Two of these side pieces, one on each side of a mounting block, carry the console's tilting viewer. Zero is the block's lower rear edge; give sizes as forward, up.

The block is 18 deep and 225 high, with M6 threads in its side at 9 forward and 15, 75, 125 and 200 up. The viewer's pivot pin, 12 mm, sits at 202.5, 242.5. The tilt actuator's foot pin, also 12 mm, sits at 44, 25.

With the viewer's weight, a leaning head and 800 N from the actuator, each piece sees about 610 N down at the pivot and 400 N up at the foot pin. The viewer swings through 20°.

A cover's front wall stands 84 forward. The piece passes it through a window from 158 to 318 up, whose edge is 12 mm outside the block's side. Make 120 a year, alike for both sides.

All interfaces lie in one plane, so a flat plate does the job, and turned over it serves the other side. It is laser-cut from 10 mm S235, which leaves 2 mm to the window's edge. It is powder coated with the fits masked.

The lower part lies along the whole height of the block, so that four M6 screws spread over 185 mm take the moment. At its foot it reaches about 22 mm past the centre of the actuator's pin. From its top an arm rises to the pivot, through the window.

The arm is about 50 mm high at its root. There 610 N × 122 mm = 74 N m, and a 10 × 50 mm section gives 18 MPa. The plate is chosen for stiffness and for a broad pin seat: 610 N on 12 × 10 mm is 5 MPa.

Both pin holes are 12 mm. They are cut undersize and reamed to 12 H7, since a laser's cut through 10 mm is too rough and tapered to seat a pin. The inner corners at the arm's root have 20 mm radii.

The model, in CadQuery:

```python
"""Tilt cheek, drawn flat: x runs to the rear, y up, z through the plate. The brief's zero lies at x = -68, y = 950."""

import cadquery as cq

CLEARANCE = {2: 2.4, 2.5: 2.9, 3: 3.4, 4: 4.5, 5: 5.5, 6: 6.6, 8: 9, 10: 11}
RIB_Y = 68
HOOD_AT = (0, -400, 1250)
HOOD_TILT = 15
PIVOT = (140, -22)
ACTUATOR_FOOT = (-112, 975)
CHEEK_T = 10
CHEEK_SCREWS = [(-77, v) for v in (965, 1025, 1075, 1150)]
TILT_BASE_Z = (950, 1175)

HOOD_PLACE = cq.Location(HOOD_AT, (-HOOD_TILT, 0, 0))
PIVOT_AT = (HOOD_PLACE * cq.Location((0, *PIVOT))).toTuple()[0][1:]

(y, z), foot_y = PIVOT_AT, ACTUATOR_FOOT[0]
corners = [
    (-RIB_Y - 0.5, TILT_BASE_Z[0]),
    (-RIB_Y - 0.5, TILT_BASE_Z[1]),
    (-150, TILT_BASE_Z[1], 20),
    (round(y) - 20, round(z) + 27, 18),
    (round(y) - 20, round(z) - 22, 18),
    (-145, 1120, 20),
    (foot_y - 22, TILT_BASE_Z[0], 12),
]

cheek = cq.Workplane("XY").polyline([c[:2] for c in corners]).close().extrude(CHEEK_T)
for u, v, *radius in corners:
    if radius:
        corner = cq.selectors.NearestToPointSelector((u, v, CHEEK_T / 2))
        cheek = cheek.edges("|Z").edges(corner).fillet(radius[0])

result = (
    cheek.copyWorkplane(cq.Workplane("XY", origin=(0, 0, CHEEK_T)))
    .pushPoints([PIVOT_AT, ACTUATOR_FOOT])
    .hole(12)
    .pushPoints(CHEEK_SCREWS)
    .hole(CLEARANCE[6])
)
```
